A cabinet's welded frame needs level members across its width, at front and rear. One pair carries a shelf with electrical equipment, another pair the roof. One design should do for both.

- The uprights at each end are 38.1 mm square, and their facing sides are 672.8 mm apart. The member spans between them, and they close its ends.
- Shelf (1.9 mm sheet) and roof (1.52 mm sheet) lie above it. Each is held to it by three M6 screws, one at mid-length and one 270 mm to each side, on the centre line.
- Shelf and equipment weigh an estimated 100 kg, shared by two members.
- The screws are driven from above.
- The frame is coated after welding.
- 1,200 a year.

Shelf and roof use the same three screw positions, so one rail fits all four places. It is 38.1 mm square S235 tube with a 2.1 mm wall, flush with the uprights, sawn to 672.8 mm and drilled.

The wall is too thin for a lasting M6 thread and no hand reaches a nut inside the tube, so the top wall has three 9 mm holes for rivet nuts. The bottom wall stays whole. During welding the same holes let hot air out of the tube, whose ends the uprights close.

The middle hole lies where bending is greatest. With half the shelf's load at mid-span and the ends taken as free to turn, the moment is 490 N x 673 mm / 4 = 82,000 N mm. The drilled section has about 2,700 mm³, so the stress is 30 MPa against a yield of 235.

CAD program (CadQuery, mm):

```python
"""Cross rail."""

import cadquery as cq

TUBE, TUBE_WALL, HALF = 38.1, 2.1, 374.5
INNER = HALF - TUBE
NUT_HOLE = 9
RAIL_HOLES = (-270, 0, 270)


def box_tube(w, h, wall, length):
    outer = cq.Workplane("XY").box(length, w, h).edges("|X").fillet(2 * wall)
    bore = (
        cq.Workplane("XY")
        .box(length, w - 2 * wall, h - 2 * wall)
        .edges("|X")
        .fillet(wall)
    )
    return outer.cut(bore)


nut_holes = (
    cq.Workplane("XY")
    .pushPoints([(x, 0) for x in RAIL_HOLES])
    .circle(NUT_HOLE / 2)
    .extrude(TUBE)
)

rail = box_tube(TUBE, TUBE, TUBE_WALL, 2 * INNER).cut(nut_holes)

result = rail
```
